Design one blade of a folding two-blade drone propeller that turns anticlockwise seen from above.
- It swings on a 6 mm pin, 35 mm from the rotor's axis. A brass bush, 16 outside, 6 bore and 9 long, has to be fixed in the blade.
- The hub's plates and washers leave 9 mm of height at the pin.
- Rotor diameter: 720 mm at most.
- Lift per blade: 30 N at 3,600 rpm in a hover, 60 N at 5,000 rpm for seconds.
- It must hold at twice the pull of 5,000 rpm.
- It works in rain and sun, and is broken now and then in the field, so it should be cheap to replace.
- Blades are paired by weight within 0.1 g, and should repeat closely.
- 1,200 a year, plus spares.

Cheap replacement, close repeatability and 1,200 a year justify a mould, so the blade is injection moulded in PA6-GF30 round the knurled bush.

The tip lies 355 mm from the rotor's axis. From 100 mm outward the twist falls from 20° to 6°, which keeps the advance near 234 mm a turn. Seen from above, the width shrinks from 70 to 29 mm, and the thickness from 4.3 to 1.9, to keep mass away from the tip.

The root carries the pull. At about 61 g, centred some 160 mm out, it is 0.061 × 0.16 × 524² = 2.7 kN at 5,000 rpm. The eye is 28 across and 9 thick, leaving 12 × 9 = 108 mm² beside the bush and 25 MPa on average. The bore's edge sees more, so a 5.4 kN pull and a fatigue run are still needed.

Outboard of the pin the eye thins into a 6.4 mm neck, since a thick lump would void. A small flat at the inner end takes the gate.

The part in CadQuery (millimetres):

```python
"""Blade CCW."""

import math
import cadquery as cq

BLADE_AT = 35
ROOT_T = 9
BLADE_EDGE = 0.8
ROOT_D, ROOT_BUSH, ROOT_FLAT, ROOT_THIN = 28, 16, 1, 3.5
GATE_X = 0.2 - ROOT_D / 2  # a flat on which the gate is trimmed
BLADE_ROWS = ((38, 13, 13, 6.4, 0, 0, 0), (51, 12.5, 13, 6.4, 0, 0, 0), (62, 14.5, 20.5, 5.4, 14, 1, 0.2), (78, 21.5, 38, 4.4, 20, 2, 0.4), (100, 25, 45, 4.3, 20, 2, 0.5),
              (150, 24, 39, 4, 14, 1.5, 0.5), (220, 21, 31, 3.4, 9.7, 0, 0.5), (290, 17.5, 22.5, 2.7, 7.3, -1, 0.5), (355, 14, 15, 1.9, 6, -2, 0.5))
DRAFT = 0.035


def eased(rows, count):
    """Rows at even steps, on curves that pass through the given ones and never overshoot them."""
    steps = [math.dist(a, b) for a, b in zip(rows, rows[1:])]
    rates = [[(v - u) / h for u, v in zip(a, b)] for a, b, h in zip(rows, rows[1:], steps)]
    slopes = [rates[0], *([2 * p * q / (p + q) if p * q > 0 else 0 for p, q in zip(a, b)] for a, b in zip(rates, rates[1:])), rates[-1]]
    out = []
    for i in range(count):
        s, k = i * sum(steps) / (count - 1), 0
        while k < len(steps) - 1 and s > steps[k]:
            s, k = s - steps[k], k + 1
        t, h = s / steps[k], steps[k]
        out.append([(1 + 2 * t) * (1 - t) ** 2 * a + t * (1 - t) ** 2 * h * p + t * t * (3 - 2 * t) * b + t * t * (t - 1) * h * q for a, b, p, q in zip(rows[k], rows[k + 1], slopes[k], slopes[k + 1])])
    return out


def blade_chords(hand):
    """Leading edge, trailing edge, thickness and camber at each station, from the blade's pivot. Hand 1 turns anticlockwise from above."""
    rows = eased([(math.sqrt(r[0] - 30) * 30, *r) for r in BLADE_ROWS], 22)
    return [(cq.Vector(r - BLADE_AT, hand * lead, z + lead * math.tan(math.radians(angle))), cq.Vector(r - BLADE_AT, -hand * trail, z - trail * math.tan(math.radians(angle))), thick, camber)
            for _, r, lead, trail, thick, angle, z, camber in rows]


hand = 1

wires = []
for lead, trail, thick, camber in blade_chords(hand):
    edges, chord = [], trail - lead
    for side in (1, -1):
        land, rise = cq.Vector(0, 0, side * BLADE_EDGE / 2), cq.Vector(0, 0, side * (thick - BLADE_EDGE) * (1 + side * camber) * 2 / 3)
        edges.append(cq.Edge.makeBezier([
            lead + land,
            lead + chord * 0.05 + land + rise * (1 + 0.6 * camber),
            trail - chord * (0.05 + camber * 0.8) + land + rise * (1 - 0.7 * camber),
            trail + land,
        ]))
    land = cq.Vector(0, 0, BLADE_EDGE / 2)
    ends = [cq.Edge.makeLine(p + land, p - land) for p in (lead, trail)]
    wires.append(cq.Wire.assembleEdges([*edges, *ends]))
blade = cq.Workplane(obj=cq.Solid.makeLoft(wires))

# outboard of the pin the eye thins into the neck, so that no lump is left to void
top = [(GATE_X + DRAFT * ROOT_T / 2, ROOT_T / 2), (ROOT_FLAT, ROOT_T / 2), (ROOT_D / 2 + 1, ROOT_THIN / 2)]
side_profile = (
    cq.Workplane("XZ")
    .polyline([(GATE_X, 0), *top, *((x, -z) for x, z in reversed(top))])
    .close()
    .extrude(ROOT_D, both=True)
)

result = (
    cq.Workplane("XY")
    .circle(ROOT_D / 2)
    .extrude(ROOT_T / 2, both=True, taper=1.5)
    .intersect(side_profile)
    .union(blade)
    .cut(cq.Workplane("XY").circle(ROOT_BUSH / 2).extrude(ROOT_T, both=True))
)
```
